Both ends of our underwater housing are plugs with O-rings, and each needs a part that draws the plug into the barrel and keeps it there. The barrel's end face is the datum.

The barrel carries an outside thread M226 x 2, cut 0.3 mm under on the diameter to leave room for anodising on both threads, running 22 mm back from the datum, with a 1.5 mm chamfer. The plug's flange is 221 mm across and offers a flat shoulder 14 mm outside the datum. Beyond that shoulder the plug is up to 204 mm across. Its first O-ring meets the bore when the flange is still about 10 mm from home, and from there your part must do the pulling: allow 1 kN. Water pressure pushes the plug inward, so it adds no load.

Cables cross outside, so stay within 236 mm diameter. It is opened in the field, by hand and with a 4 mm pin spanner. Sea water; 20 a year.

A threaded ring with an inward lip pulls evenly all round. It is turned from thick 6061 tube and anodised.

The lip is 4 mm thick with a 204.6 mm bore, so it passes the plug and bears on the shoulder. At 1 kN its root sees about 3 MPa.

The thread is 14 mm long and starts 16 mm behind the datum when home. With the flange 10 mm out, about two turns already hold, so the thread and not the user's hands pushes the O-rings in. A 7 mm relief gives the threading tool its run-out.

Outside diameter is 234 mm, which leaves 4 mm of wall over the thread and stays under the cables. Eighty flutes, 1.5 mm deep, give wet hands a grip. Four 4 mm holes take the pin spanner. They lie in the relief, so they don't cut the thread.

CAD program (build123d, mm):

```python
"""Ring nut. z = 0 is its open end, 16 mm behind the barrel's end face when home; z points outward, to the lip."""

from math import cos, radians, sin, sqrt
from build123d import *

COLLAR_D = 226
THRUST_D = 204
NUT_D, NUT_L, NUT_LIP, NUT_THREAD_L, NUT_RELIEF_W = 234, 34, 4, 14, 7
NUT_BORE = COLLAR_D - 2.2
NUT_OUTSIDE = [(NUT_D - 2, 0), (NUT_D, 1), (NUT_D, NUT_L - 3), (NUT_D - 6, NUT_L, 3)]
NUT_INSIDE = [
    (COLLAR_D, 0), (COLLAR_D, NUT_THREAD_L), (NUT_BORE, NUT_THREAD_L), (NUT_BORE, NUT_L - NUT_LIP), (THRUST_D + 0.6, NUT_L - NUT_LIP),
    (THRUST_D + 0.6, NUT_L),
]
NUT_RELIEF = (COLLAR_D + 0.4, NUT_THREAD_L, NUT_THREAD_L + NUT_RELIEF_W)
NUT_FLUTES = dict(count=80, d=5, r=NUT_D / 2 + 1, top=NUT_L, depth=12)
NUT_HOLE_D = 4
NUT_HOLE_COUNT = 4


def mouth(at, out):
    """The mouth of a hole: z points out of the work."""
    return Plane(origin=at, z_dir=out).location


def polar(r, angle):
    return r * cos(radians(angle)), r * sin(radians(angle))


def radial(r, angle, z):
    return mouth((*polar(r, angle), z), (*polar(1, angle), 0))


NUT_HOLES = [radial(NUT_D / 2, 360 * k / NUT_HOLE_COUNT, NUT_THREAD_L + NUT_RELIEF_W / 2) for k in range(NUT_HOLE_COUNT)]


def half_section(outside, inside=None):
    """The half section of a turned piece, from its profiles along z; arcs bulge out of the material, or into it if their radius is negative."""
    inside = inside or [(0, outside[0][1]), (0, outside[-1][1])]
    edges = []
    for points, way in ((outside, 1), (inside, -1)):
        for a, b in zip(points, points[1:]):
            start, end = Vector(a[0] / 2, 0, a[1]), Vector(b[0] / 2, 0, b[1])
            if len(b) == 2:
                edges.append(Edge.make_line(start, end))
            else:
                chord = end - start
                rise = Vector(chord.Z, 0, -chord.X).normalized() * way * b[2] * (1 - sqrt(1 - (chord.length / 2 / b[2]) ** 2))
                edges.append(Edge.make_three_point_arc(start, (start + end) / 2 + rise, end))
    for a, b in ((outside[0], inside[0]), (outside[-1], inside[-1])):
        if a[:2] != b[:2]:
            edges.append(Edge.make_line((a[0] / 2, 0, a[1]), (b[0] / 2, 0, b[1])))
    return Face(Wire.combine(edges)[0])


DOWN = (Align.CENTER, Align.CENTER, Align.MAX)


def bore(d, depth):
    Cylinder(d / 2, depth, align=DOWN, mode=Mode.SUBTRACT)


def groove(root_d, z0, z1, open_d):
    revolve(half_section([(max(root_d, open_d), z0), (max(root_d, open_d), z1)], [(min(root_d, open_d), z0), (min(root_d, open_d), z1)]), Axis.Z, mode=Mode.SUBTRACT)


def flutes(count, d, r, top, depth):
    """Finger grips round a rim."""
    with Locations((0, 0, top)), PolarLocations(r, count):
        bore(d, depth)


with BuildPart() as nut:
    revolve(half_section(NUT_OUTSIDE, NUT_INSIDE), Axis.Z)
    groove(*NUT_RELIEF, NUT_BORE - 1)
    flutes(**NUT_FLUTES)
    with Locations(*NUT_HOLES):
        bore(NUT_HOLE_D, NUT_D - COLLAR_D)

result = nut.part
```
